Cooling air enters a truck's plastic hood through a tall slanting window in each side, and this part closes the window against fingers while letting air through. Taking the window's lower front corner as zero, its corners are at (0, 0), (31, 8), (81, 360) and (51, 352) mm, backward and upward. The hood is 3 mm thick and flat there, and the grille sits against its inside. A light module lies below, with its top about 48 mm under the window. Behind the window's lower end a steel stay of the frame touches the hood's inside, 42 to 58 mm backward and 18 to 30 mm upward. A hand may push on it with 100 N. The air carries textile lint, and there is no fan. Both sides need one, 300 a year.

A flat sheet is enough, since the hood is flat round the window. I laser-cut it from 2 mm aluminium 5052 and paint it black. With no bends, the same piece serves both sides.

It follows the window's slanted outline and laps it by about 6 mm all round. That strip is glued to the hood's inner face. Its area is some 4,600 mm², but a push pulls the grille off the hood, and mainly beside the hand. Over a hand's width of 80 mm the strips on both sides have some 960 mm², so 100 N pulls on the glue with about 0.1 MPa, which is still little. At the back the grille clears the stay by only 1.5 mm, so the lap can't grow there.

Air enters through sixteen slots, each 24 by 5 mm, at a pitch of 12 mm. A width of 5 mm keeps fingers out and is still easy to brush free of lint. The slots are tilted 14° and step backward as they rise, so they stay in the middle of the slanting window. Together they give about 1,800 mm² of opening.

The model, in build123d:

```python
"""Grille, drawn lying flat: x runs backward, y upward. The window's lower front corner is at (-297, 428)."""

from build123d import *

SKIN = 2
VENT = [(-297, 428), (-266, 436), (-216, 788), (-246, 780)]
LOUVRE_Z, LOUVRE_PITCH, LOUVRES = 510, 12, 16


def plan(z):
    """Sketch in x, y; extrudes upward."""
    return Plane.XY.offset(z)


def outline(plane, points):
    """A closed outline; a third number rounds that corner."""
    if sum(a[0] * b[1] - a[1] * b[0] for a, b in zip(points, [*points[1:], points[0]])) < 0:
        points = points[::-1]
    with BuildSketch() as sketch:
        Polygon(*[p[:2] for p in points], align=None)
        for x, y, radius in [p for p in points if len(p) == 3 and p[2]]:
            fillet(sketch.vertices().sort_by_distance((x, y, 0))[0], radius)
    return plane * sketch.sketch


def slot(plane, middle, length, width, angle=0):
    with BuildSketch() as sketch:
        with Locations(middle):
            SlotOverall(length, width, rotation=angle)
    return plane * sketch.sketch


(x0, z0), (x1, z1), (x2, z2), (x3, z3) = VENT
with BuildPart() as grille:
    extrude(outline(plan(0), [(x0 - 7, z0 - 8, 3), (x1 + 5, z1 - 5, 3), (x2 + 7, z2 + 8, 3), (x3 - 5, z3 + 5, 3)]), SKIN)
    for k in range(LOUVRES):
        z = LOUVRE_Z + k * LOUVRE_PITCH
        x = (x0 + x1) / 2 + (z - (z0 + z1) / 2) * (x3 - x0) / (z3 - z0)
        extrude(slot(plan(0), (x, z), 24, 5, 14), SKIN, mode=Mode.SUBTRACT)

result = grille.part
```
